Under 30 bar, the shaft seals of an underwater thruster are pushed towards its bearings. Something must stand between them. z runs along the shaft, inward from the water.

- The seals are 14 mm across on an 8 mm rotating shaft and end at z 67. They push with 310 N.
- At z 67 the cartridge's bore steps from 14 to 19 mm. That step also presses on this part, and with the seals makes up to 2.7 kN.
- The first bearing starts at z 70.5, 19 mm across. Only its outer ring may be loaded.
- A circlip turns with the shaft from z 69.65 to 70.45, sweeping 14.5 mm across.
- The part must slide out by hand when seals are changed.
- Needed: 160 a year.

Room is 3.5 mm long, and a spinning circlip takes part of it. So the ring has two depths: a web behind the seals and a rim around the circlip.

The web is 2.3 mm thick with an 8.4 mm bore, 0.2 clear of the shaft all round. The seals' 310 N shears it at its root by 310 / (π × 16 × 2.3) = 2.7 MPa. Behind it a 16 mm recess clears the circlip by 0.75 mm at the side and 0.35 at the face.

The rim reaches the outer ring only. It carries up to 2.7 kN on about 65 mm², or 42 MPa, well within 6061.

I turn it from bar and face it to length in a second set-up, since its two faces set the bearing clamp. At 18.8 mm outside it slides freely in the 19 mm bore.

The model, in FreeCAD:

```python
"""Seal backing. At 300 m the water pushes the shaft seals inward with 310 N; this ring passes that to the bearings' outer rings, clear of the circlip."""

import FreeCAD as App
import Part
from FreeCAD import Vector

SEAL_W = 4
SEAL_Z = (57, 63)
BEARING_Z = (70.5, 85.5)
BACKING_Z = SEAL_Z[1] + SEAL_W
BACKING_OUT, BACKING_IN = [(18.8, BACKING_Z, 0.3), (18.8, BEARING_Z[0], 0.2)], [(8.4, BACKING_Z), (8.4, 69.3), (16, 69.3), (16, BEARING_Z[0])]


def section(outside, inside):
    """The half section of a ring in the XZ plane, from its (diameter, z), with the outer chamfers drawn out."""
    (d1, z1, c1), (d2, z2, c2) = outside
    outer = [
        Vector(d1 / 2 - c1, 0, z1),
        Vector(d1 / 2, 0, z1 + c1),
        Vector(d2 / 2, 0, z2 - c2),
        Vector(d2 / 2 - c2, 0, z2),
    ]
    inner = [Vector(d / 2, 0, z) for d, z in inside]
    points = outer + inner[::-1]
    return Part.Face(Part.makePolygon(points + points[:1]))


backing = section(BACKING_OUT, BACKING_IN).revolve(Vector(0, 0, 0), Vector(0, 0, 1), 360)

result = backing
Part.show(result)
```
